The clear hood of our slide stainer hangs on two torque hinges, and acrylic cracks under small nuts. I need something to go beneath the nuts, inside the hood.

At each hinge the acrylic is 9 mm thick, with three 5 mm holes in a horizontal line, 35 mm apart. The hinge's leaf, 100 × 25 mm, lies on the outside. M4 screws come through from there, and the nuts are 7 mm across flats. Measured from the line of holes, the acrylic's lower edge is 13 mm below; above and to the sides there is plenty of room.

Each hinge puts 7 N m into the joint, trying to peel the leaf off. Keep the pressure on the acrylic below 5 MPa, because solvent vapour attacks it where it is stressed. The part shows through the hood and gets touched. One per hinge makes 400 a year.

With about 12.5 mm of lever, 7 N m means 560 N, or 187 N at each of three screws. A bare nut has some 23 mm² around a 5 mm hole, which would be 8 MPa. A shared strip brings that down: half of its face is 110 × 12.5 mm, and 560 N on it averages 0.4 MPa.

So it is a flat strip of 2 mm 304, 110 × 25 mm, slightly longer than the hinge's leaf. The acrylic is then gripped between two metal faces of similar size. With the holes on its centre line, the strip reaches 12.5 mm down and stays 0.5 mm inside the acrylic's edge.

Three 4.5 mm holes at 35 mm fit the screws more closely than the acrylic's 5 mm holes do. Stainless steel needs no coating near solvents. It is laser-cut with 4 mm corners and tumbled, so that no burr scratches the acrylic or a hand.

The part in build123d (millimetres):

```python
"""Hinge strip."""

from build123d import *

CUT = Mode.SUBTRACT
CLEAR = {3: 3.4, 4: 4.5, 5: 5.5, 6: 6.6}  # ISO 273 clearance holes
SHEET = 2
LEAF_BOLTS = (35, 16)
HINGE_STRIP = (110, 25)
LEAF_HOLES = [(k * LEAF_BOLTS[0], LEAF_BOLTS[1]) for k in (-1, 0, 1)]


def bore(spots, d, deep, mode=CUT):
    """Holes (or pegs) that run in from each spot."""
    with Locations(*spots):
        Cylinder(d / 2, deep, align=(Align.CENTER, Align.CENTER, Align.MAX), mode=mode)


def rounded(place, w, h, r):
    with BuildSketch(Plane(place)) as sketch:
        RectangleRounded(w, h, r)
    return sketch.sketch


with BuildPart() as part:
    extrude(rounded(Pos(), *HINGE_STRIP, 4), SHEET)
    bore([Pos(a, 0, SHEET) for a, _ in LEAF_HOLES], CLEAR[4], SHEET)

result = part.part
```
